To take up slack above the work before pumping, a screw in the top of a press's hydraulic ram is turned out by hand, by up to 60 mm, and passes as much as 66 kN to a fixed header at any setting. The ram is 29.9 mm across and tapped M20 x 2.5 to 100 mm below its top, with a plain 20.5 mm mouth for the first 10 mm; an M4 stop screw, 5 mm below the top, points inward to 8.7 mm from the axis. With the screw home the header is 18 mm above the ram's top, and a ring under it, 35 mm in bore and 13 mm deep, must keep the screw's head centred; 4,000 a year are needed, for damp, oily workshops.

Head and screw are turned in one piece from C45 bar. The head is 34 mm across, to sit in the 35 mm ring, and 18 mm high, so 5 mm stays below the ring for the fingers. When the screw is home, the head rests on the ram and the thread is unloaded.

Below it a plain neck runs 67 mm down, and the stop screw's tip travels along it. The end of the thread meets the tip after 67 - 5 - 2 = 60 mm. The neck is 16.8 mm across, 0.3 mm clear of the tip all round. Turned out, it is the weakest section: 66,000 N / 221.7 mm² = 298 MPa, too much for mild steel.

The thread fills the last 28 mm of the 95 mm. At full reach about 23 mm of it is still engaged, and half the pitch cylinder there sees 66,000 / 665 mm² = 99 MPa. A 2 mm chamfer starts it in the ram. It is zinc plated against damp.

CAD program (CadQuery, mm):

```python
"""Extension screw. Its saddle is knurled; the stop screw's tip runs in its neck and meets the end of the thread."""

import cadquery as cq

header_z = 744
header_h = 50
plate_z = 495
ram_top = 206
saddle_d = 34
saddle_h = header_z - header_h / 2 - plate_z - ram_top
screw_d = 20
screw_len = 95
screw_travel = 60
stop_d = 4
stop_drop = 5
screw_neck_d, screw_neck = 16.8, stop_drop + stop_d / 2 + screw_travel


def turned(*outline):
    """A round piece from its (radius, z) outline."""
    return cq.Workplane("XZ").polyline(outline).close().revolve(360, (0, 0, 0), (0, 1, 0))


r, neck, head = screw_d / 2, screw_neck_d / 2, saddle_d / 2

result = turned(
    (0, -screw_len),
    (r - 2, -screw_len),
    (r, 2 - screw_len),
    (r, -screw_neck),
    (neck, -screw_neck),
    (neck, 0),
    (head, 0),
    (head, saddle_h - 1),
    (head - 1, saddle_h),
    (0, saddle_h),
)
```
